At the top of a rover's mast one plate carries the lidar and the stereo cameras. Datum: the mast's middle, x across, y to the rear.

- It rests on saddles on two cross tubes at y ±165, held by M5 screws at x ±105.
- Lidar riser on top, in the middle: four M5 screws on a 66 circle, at 45°.
- Camera bar underneath, 380 × 19, along y -115: M5 threads at x ±60 and ±170.
- Together these weigh about 2.8 kg, with shocks of 2.5 g.
- The cameras must not move against the lidar.
- Weight this high up should be kept low.
- Two a year.

Lidar and cameras share one flat plate, so their positions to each other are set by its holes. It is 6061, 4.8 mm thick and 380 × 362 mm, and the laser cuts it complete.

The load is small: 2.8 kg at 2.5 g is 69 N in the middle of a 330 mm span, or 5.7 N m. Solid plate is more than this needs, so three tapered windows, to the left, right and rear of the lidar, take out about 0.36 kg. Between them remain a middle field for the riser, and rims about 40 mm wide that hold the screws to the tubes. Across the middle 220 mm of width is left, which gives 7 MPa.

There is no window at the front, where the camera bar stiffens the plate from below; only a slot of 180 × 18 mm lies behind the bar. Corners are rounded to 12 mm.

The model, in OpenSCAD:

```openscad
// Top plate.

$fn = 96;

PLATE_5 = 4.76;
CLEAR_5 = 5.5;
MAST_HALF = 165;
TOP_PLATE = [380, 362];
TOP_SCREWS_X = [-105, 105];
LIDAR_PCD = 66;
CAMERA_BAR_Y = -115;
CAMERA_BAR_SCREWS = [-170, -60, 60, 170];
SIDES = [1, -1];

// Places on a bolt circle: so many evenly spaced.
module ring(pcd, count, start = 0) {
    for (k = [0 : count - 1])
        rotate(start + 360 * k / count)
            translate([pcd / 2, 0])
                children();
}

// Rounds the outer corners of a profile.
module rounded(r) {
    offset(r = r) offset(delta = -r) children();
}

module on_rails(along) {
    for (s = SIDES, x = along)
        translate([x, s * MAST_HALF])
            children();
}

module slot(length, width) {
    hull()
        for (s = SIDES)
            translate([s * (length - width) / 2, 0])
                circle(d = width);
}

module window(far) {
    rounded(8)
        polygon([[70, -34], [far, -92], [far, 92], [70, 34]]);
}

module screw_hole() {
    circle(d = CLEAR_5);
}

linear_extrude(height = PLATE_5)
    difference() {
        rounded(12) square(TOP_PLATE, center = true);

        for (w = [[0, 150], [90, 138], [180, 150]])
            rotate(w[0]) window(w[1]);

        translate([0, CAMERA_BAR_Y + 28]) slot(180, 18);

        on_rails(TOP_SCREWS_X) screw_hole();
        for (x = CAMERA_BAR_SCREWS)
            translate([x, CAMERA_BAR_Y]) screw_hole();
        ring(LIDAR_PCD, 4, start = 45) screw_hole();
    }
```
